The middle band of a rail shuttle's deck must close the car from above and bear a 1,000 N foot; we make 60 a year. With the car's centre as datum, it lies on two 60 mm wide tubes at ±210 mm across, with M4 nuts at ±220 and ±646 mm along and ±194 mm across, and on end plates at ±700 mm. The neighbouring panels begin at ±211 mm. A fixture plate of 260 × 280 mm with 15 mm corners comes up through the middle, with foam tape in a 1 mm gap round it; sensor cups 92 mm across come up at ±365 mm along, with M4 threads at ±412 mm along and ±30 mm across, and 7 mm holes at ±318 mm along and ±30 mm across for M5 studs under the deck. Three label plates at −644, 644 and 678 mm along need M3 threads at ±120 mm across.

I cut it from 4 mm S235 in one flat piece, 1,400 × 418 mm, which leaves a 2 mm seam to each neighbour.

The weakest place for a foot is the bridge between the fixture opening and a sensor hole, 188 mm wide over a free span of 360 mm. It bends at 1,000 × 360 / 4 / (188 × 4² / 6) = 180 MPa. That stays under the steel's 235 MPa, while 3 mm would not.

The opening is 262 × 282 mm with 16 mm corners, so the tape is squeezed evenly all round. The cups' holes are 92.6 mm. The part as drawn lacks the cups' four studs, so each cup would hang by two screws on one side only: M5 × 20 mm weld studs must be welded under the sheet at ±318 mm along and ±30 mm across before the cups go on. All M4 screws are countersunk, so that nothing catches a shoe or a pallet. The labels' M3 threads are tapped straight into the sheet, and an outline of 32 × 236 mm is engraved near one end.

The part in build123d (millimetres):

```python
"""Centre deck."""

from build123d import *

BODY_L = 1400
CLEAR = {3: 3.4, 4: 4.5, 5: 5.5, 6: 6.6, 8: 9, 10: 11, 12: 13.5}  # ISO 273 clearance holes
DECK_T = 4
SEAM = 2
BAND_Y = 210
BAND_SCREW_X = (-646, -220, 220, 646)
SEAM_SCREW = 16
LABEL_X = (-644, 644, 678)
LABEL_SCREW_Y = 120
CUP_X = 365
CUP_D = 92
CUP_SCREW = (47, 30)
BLANK_AT, BLANK, BLANK_LINE = (546, 52), (32, 236), (0.6, 0.3)  # the seam round a flush blank is an engraved line
CENTRE = (260, 280)
CENTRE_R = 15
BOTH = (-1, 1)
CORNERS = [(sx, sy) for sx in BOTH for sy in BOTH]


def paired(points):
    return [(s * x, y) for s in BOTH for x, y in points]


def top(z):
    return Plane.XY.offset(z)


def cut_holes(plane, points, d, depth):
    """Holes from the plane into the piece. Threads are drawn at their major diameter."""
    with BuildSketch(plane) as holes:
        with Locations(*points):
            Circle(d / 2)
    extrude(holes.sketch, -depth, mode=Mode.SUBTRACT)


def cut_windows(plane, points, size, r, depth):
    with BuildSketch(plane) as windows:
        with Locations(*points):
            RectangleRounded(*size, r)
    extrude(windows.sketch, -depth, mode=Mode.SUBTRACT)


def countersink(plane, points, m, depth, hole=None):
    """Seats for ISO 10642 heads."""
    with Locations(plane):
        with Locations(*points):
            CounterSinkHole((hole or CLEAR[m]) / 2, 1.12 * m, depth, 90)


def block(plane, points, size, r, height):
    with BuildSketch(plane) as shape:
        with Locations(*points):
            RectangleRounded(*size, r)
    extrude(shape.sketch, height)


BAND_SCREWS = [(x, s * (BAND_Y - SEAM_SCREW)) for s in BOTH for x in BAND_SCREW_X]
CUP_SCREWS = [(sx * (CUP_X + CUP_SCREW[0]), sy * CUP_SCREW[1]) for sx, sy in CORNERS]
LABEL_SCREWS = [(x, s * LABEL_SCREW_Y) for x in LABEL_X for s in BOTH]

crown = top(DECK_T)
with BuildPart() as panel:
    block(Plane.XY, [(0, 0)], (BODY_L, 2 * BAND_Y - SEAM), 2, DECK_T)
    cut_windows(crown, [(0, 0)], (CENTRE[0] + SEAM, CENTRE[1] + SEAM), CENTRE_R + SEAM / 2, DECK_T)
    cut_holes(crown, paired([(CUP_X, 0)]), CUP_D + 0.6, DECK_T)
    cut_holes(crown, LABEL_SCREWS, 3, DECK_T)
    countersink(crown, BAND_SCREWS + CUP_SCREWS, 4, DECK_T)
    with BuildSketch(crown):
        with Locations(BLANK_AT):
            Rectangle(*[side + BLANK_LINE[0] for side in BLANK])
            Rectangle(*[side - BLANK_LINE[0] for side in BLANK], mode=Mode.SUBTRACT)
    extrude(amount=-BLANK_LINE[1], mode=Mode.SUBTRACT)

result = panel.part
```
